- A drone stands on two level skids; this part covers each skid's end and is all that touches the ground.
- Skid: carbon tube, 18 mm outside, 16 mm inside, cut square.
- Halfway along the skid sits a joint 23 mm across, on the same axis. It must stay off the ground.
- Load: 38 N on each when standing at full mass, with knocks from landing and from handling end-on.
- It must stay on in flight and come off by hand for replacement, without adhesive or tools.
- Ground: concrete, gravel, grass; -10 to 40 °C, sunlight.
- 8,000 a year.

Grip, cushioning and a fit without fasteners all point to rubber. EPDM stands sunlight and stays soft at -10 °C.

The pad is a closed cap. Its 17.5 mm bore stretches over the 18 mm tube and holds by its own tension along 26 mm. The end wall is 3 mm thick and takes knocks in line with the tube.

The tread is 36 mm across, which lifts the skid's axis to 18 mm and leaves 6.5 mm under the 23 mm joint. Around the tube that gives about 9 mm of rubber to cushion a landing. Behind the tread the wall thins to a sleeve of 2.25 to 2.75 mm, which stretches easily when the pad is pushed on or pulled off. A shallow groove runs round the tread.

The tread is this large to keep the joint off the ground in a landing. At full mass each skid carries 76 N at its middle and bends by up to 76 x 524³ / (48 x 100,000 x 1,936) = 1.2 mm, taking 100 GPa for the carbon tube, and the rubber gives about 0.7 mm more. That leaves some 4.6 mm when standing, and a landing at three times the weight needs about 3 x 1.9 = 5.7 mm, which leaves 0.8 mm. A 28 mm tread would strike: it leaves only 2.5 mm under the joint, and even with its thinner rubber such a landing needs about 5 mm. A large stone in gravel can still reach the joint.

The pad is round, so it works in any position on the tube. It is pressed in a mould parted along its axis, round a loose core from which the rubber is stretched off.

The model, in FreeCAD:

```python
"""Skid pad. The skid's axis is z here, and the tube's end face lies at z = 0; the pad's open end points to -z."""

import FreeCAD as App
import Part
from FreeCAD import Vector

RUBBER_GRIP = 0.5
SKID_Z = 18
SKID_D = 18


def turned(profile):
    """Revolves (diameter, height) points about the z axis."""
    points = [Vector(d / 2, 0, z) for d, z in profile]
    face = Part.Face(Part.makePolygon(points + points[:1]))
    return face.revolve(Vector(0, 0, 0), Vector(0, 0, 1), 360)


d = 2 * SKID_Z
foot = turned([(0, 0), (SKID_D - RUBBER_GRIP, 0), (SKID_D - RUBBER_GRIP, -26), (22, -26), (23, -20), (d, -17), (d, -3), (d - 6, 3), (0, 3)])
rims = [e for e in foot.Edges if isinstance(e.Curve, Part.Circle) and e.Curve.Radius > 10 and e.CenterOfMass.z > -19]
foot = foot.makeFillet(2, rims)
foot = foot.cut(turned([(d, -8.6), (d - 1.2, -9.6), (d - 1.2, -10.4), (d, -11.4)]))

result = foot
Part.show(result)
```
